Please design the top closure of a potted probe. It is cemented into the probe's tube and carries the cable gland; resin is poured through its opening before the gland goes in.

The tube's upper end is z 0. The tube is PVC, Ø38.1 outside, with a socket Ø33 and 12.5 deep. A circuit board inside ends at z -13.5. Resin will stand up to z 2.5. The gland has an M20 × 1.5 thread 9 long and a hexagon 24 across flats, and its thread must stay clear of the resin. The whole probe, cap included, has to pass through bores of 38.5. The place is damp, at up to 40 °C, and the cable may be tugged by hand. Quantity: 200 a year.

A gland thread 9 long must end above the resin at 2.5. With 13 mm of cap above the tube it ends at 4, which leaves 1.5 mm.

The cap is turned from black PVC rod, which bonds to a PVC tube with solvent cement. It is round throughout, so it can be cemented at any angle. Its diameter of 38.1 matches the tube and passes the 38.5 bores.

The spigot, Ø32.9 × 12, leaves 0.1 mm for cement and stops 1.5 mm above the board. A 0.5 mm chamfer leads it in. The M20 × 1.5 thread runs right through, so the same opening serves for pouring. About 6 mm of wall remains round it in the spigot. The top edge is rounded to R6, which leaves a flat of Ø26 under the gland.

The model, in CadQuery:

```python
"""Probe cap."""

import cadquery as cq

CEMENT = 0.1
PROBE_D = 38.1
CAP_H = 13
CAP_R = 6
SOCKET_D = 33
SPIGOT_L = 12
LEAD_IN = 0.5
GLAND_THREAD = 20
SPIGOT_D = SOCKET_D - CEMENT

cap = (
    cq.Workplane("XY")
    .circle(PROBE_D / 2)
    .extrude(CAP_H)
    .faces(">Z")
    .edges()
    .fillet(CAP_R)
    .faces("<Z")
    .workplane()
    .circle(SPIGOT_D / 2)
    .extrude(SPIGOT_L)
    .faces("<Z")
    .edges()
    .chamfer(LEAD_IN)
    .faces("<Z")
    .workplane()
    .hole(GLAND_THREAD)
)

result = cap
```
